Your part holds a drone's folding leg open and lets it go again by hand. The leg is a 16 mm tube that swings in sideways between two fixed plates, 22 mm apart. Taking the tube's axis as datum, each plate has screw openings 2.7 mm wide at 9 and 18 mm, on the side away from where the tube enters.

A 3 g landing pulls the tube out of its seat with 53 N, and it must stay. A hand on the leg can bring about 90 N to bear, and that has to free it or seat it. The tube mustn't rattle. The same piece also holds the four arms, where full thrust presses the tube toward one plate with 76 N. Outdoor use, thousands of cycles. We need 4,000 a year for legs and 8,000 more for arms.

A part that flexes at every fold and also carries 76 N wants a tough, springy, slippery plastic, so this is moulded acetal. It is a C, 7.5 mm thick and 22 mm wide over its back, which fills the gap between the plates.

The mouth narrows to 14.7 mm, so each barb stands 0.65 mm in the tube's way. I estimate 81 N to snap in and 70 N to release, to be tested. The barbs sit 0.3 mm in toward the seat and press the tube home, which stops rattle. The tips flare to over 16 mm and are rounded, as a lead-in. Over the tube the jaws are 2.5 mm thick and stand 0.5 mm off the plates, more toward the tips, so they have room to open.

Four 3.5 mm holes take heat-set M2.5 inserts. The inner pair stops at 5.2 mm, leaving 1.3 mm of wall to the tube. A notch in the back, a slot and two small holes core out the thick places. The mould parts across the thickness, with side slides for the insert holes.

The part in CadQuery (millimetres):

```python
"""Leg clip. The tube runs along x, and snaps in from -y."""

from math import sqrt
import cadquery as cq

TUBE_D = 16
INSERT_D = 3.5
GAP = 22  # between the main plates, and between a leg's cheeks
CLIP_T, CLIP_SCREWS, CLIP_BACK, CLIP_EDGE = 7.5, (9, 18), 21.5, 1.5
CLIP_NOTCH = (13, 5)  # where it starts, half its height
CLIP_CORE_D, CLIP_CORE, CLIP_HOLE_L = 2.6, (8, 1.6), 5.2
JAW_ROOT, JAW_CROWN, JAW_TOP = 6, 10.5, 9.2  # where the jaw's back leaves the plate; its height over the tube, and at the tip
JAW_TIP = -10.5
JAW_BARB = 0.65
JAW_LEAD = 8.2
JAW_PRELOAD = 0.3


def across_x(points):
    """Half an outline and its mirror image in the x axis."""
    return points + [(x, -y) for x, y in reversed(points)]


JAW_MOUTH = TUBE_D / 2 - JAW_BARB
JAW_NIP = JAW_PRELOAD - sqrt((TUBE_D / 2) ** 2 - JAW_MOUTH**2)

notch_at, notch_h = CLIP_NOTCH

# The jaws' arcs are centred JAW_PRELOAD further in than the seat's, and meet it at seat_at
seat_at = JAW_PRELOAD / 2
seat_h = sqrt((TUBE_D / 2) ** 2 - seat_at**2)
jaw_at = JAW_NIP / 2
jaw_h = sqrt((TUBE_D / 2) ** 2 - (jaw_at - JAW_PRELOAD) ** 2)

clip = (
    cq.Workplane("YZ")
    .polyline(across_x([(JAW_NIP, JAW_MOUTH), (JAW_TIP, JAW_LEAD), (JAW_TIP, JAW_TOP), (0, JAW_CROWN), (JAW_ROOT, GAP / 2),
                        (CLIP_BACK, GAP / 2), (CLIP_BACK, notch_h), (notch_at, notch_h)]))
    .threePointArc((jaw_at, -jaw_h), (seat_at, -seat_h))
    .threePointArc((TUBE_D / 2, 0), (seat_at, seat_h))
    .threePointArc((jaw_at, jaw_h), (JAW_NIP, JAW_MOUTH))
    .close()
    .pushPoints(across_x([(sum(CLIP_SCREWS) / 2, (GAP / 2 + notch_h) / 2)]))
    .circle(CLIP_CORE_D / 2)
    .pushPoints([((TUBE_D / 2 + notch_at) / 2, 0)])
    .slot2D(*CLIP_CORE, angle=90)
    .extrude(CLIP_T / 2, both=True)
)
clip = clip.edges("|X").filter(lambda e: abs(e.Center().y - notch_at) < 0.01).fillet(3)
clip = clip.edges("|X").edges("<Y").fillet(0.4)

clip = clip.intersect(
    cq.Workplane("XY", origin=(0, (JAW_TIP + CLIP_BACK) / 2, 0))
    .box(CLIP_T, CLIP_BACK - JAW_TIP, 2 * GAP)
    .edges("|Z")
    .fillet(CLIP_EDGE)
)

for side in (-1, 1):
    for y, depth in zip(CLIP_SCREWS, (CLIP_HOLE_L, GAP / 2 - notch_h)):
        clip = clip.cut(
            cq.Workplane("XY", origin=(0, y, side * GAP / 2)).circle(INSERT_D / 2).extrude(-side * depth)
        )

result = clip
```
